A robot's arm turns on an upright aluminium tube that is welded to the roof of a box. Eight ribs brace the tube. This is the rib for the box's two near sides, front and back; 40 are needed a year.

Distances are from the tube's axis and above the roof:

- Tube: 47 mm radius.
- A flange on the tube has its underside 66 mm up and reaches out to 67 mm.
- Roof: 15 mm thick. The box's upright wall stands against its edge, from 112 to 120 mm, flush on top.
- Nothing may overhang the wall or the flange's edge.
- The arm tips the tube with up to 750 N m. If the front and back ribs took it all, each would carry 3.2 kN at the wall.
- All neighbours are weldable aluminium, and are painted after welding.

The rib should carry the tipping force to the wall, not to the open roof. Its foot therefore runs from the tube at 47 mm out to 116 mm, the middle of the wall below.

A flat plate is enough. I laser-cut it from 8 mm 6061-T6, which welds to its neighbours. Only the last 4 mm of the foot stands on the wall. If all 3.2 kN passed there, 4 × 8 mm would bear about 100 MPa, just under the 105 MPa or so at which welded 6061 yields. That is the worst case, as the other ribs and the roof's edge take a share.

The inner edge stands 66 mm high along the tube, and the top edge runs out under the flange to its rim at 67 mm, so tube, flange and roof are all tied together. From there the outer edge slopes straight to the toe. The toe ends in a 3 mm upright edge, as a feather edge would melt away in welding.

The part in build123d (millimetres):

```python
"""Short gusset, drawn lying flat: x runs out from the tube's axis, y up from the roof, and z through the plate."""

from types import SimpleNamespace
from build123d import *

BIG = SimpleNamespace(
    name="Joint", module=4, teeth=27, worm_d=36, centres=72, face=28, thread=28, neck=26, stub=14,
    wheel_flats=48, wheel_nut=45, collar=66, chamber=120, floor=18,
    front=48, back=-42, half=72, low=-66, high=118, rear_z=-28, gap=8, hexagon=44, hub=30, bore=25, tail=35, tail_z=-80,
    front_bearing="32010", rear_bearing="32008", worm_bearing="7204", ring=60,
    cap=74, cap_pcd=62, cap_screw=5, cap_screws=6, cover=65, cover_t=8, cover_pitch=52, cover_screw=8, boss=88, boss_z=-57, motor=52)
LONG_FRONT = 139  # a height above TURRET_Z; the flange's underside lies RIM_T below it
TURRET_Z = 447
BOX_TOP_T = 15
BOX_TOP = TURRET_Z + BIG.front + BOX_TOP_T
PEDESTAL_D, PEDESTAL_RIM, RIM_T, GUSSET_T = 94, 134, 10, 8
GUSSETS = {"Long": (180, (0, 180)), "Corner": (150, (35, 145, 215, 325)), "Short": (116, (90, 270))}
ADD = Mode.ADD


def across(axis, at):
    """The sketch plane square to an axis; its two coordinates are the other two axes, in order."""
    return {"x": Plane.YZ.offset(at), "y": Plane.XZ.offset(-at), "z": Plane.XY.offset(at)}[axis]


def pull(sketch, axis, length, mode):
    extrude(sketch, amount=length, dir=[float(axis == a) for a in "xyz"], mode=mode)


def slab(corners, start, end, axis="z", mode=ADD):
    """Extrudes a polygon; a corner's third number is its radius."""
    with BuildSketch(across(axis, start)) as outline:
        Polygon(*[c[:2] for c in corners], align=None)
        for x, y, radius in (c for c in corners if len(c) == 3 and c[2]):
            fillet(outline.vertices().sort_by_distance((x, y, 0))[0], radius)
    pull(outline.sketch, axis, end - start, mode)


kind = "Short"

reach, height = GUSSETS[kind][0], TURRET_Z + LONG_FRONT - RIM_T - BOX_TOP
with BuildPart() as plate:
    slab([(PEDESTAL_D / 2, 0), (reach, 0), (reach, 3), (PEDESTAL_RIM / 2, height), (PEDESTAL_D / 2, height)], 0, GUSSET_T)

result = plate.part
```
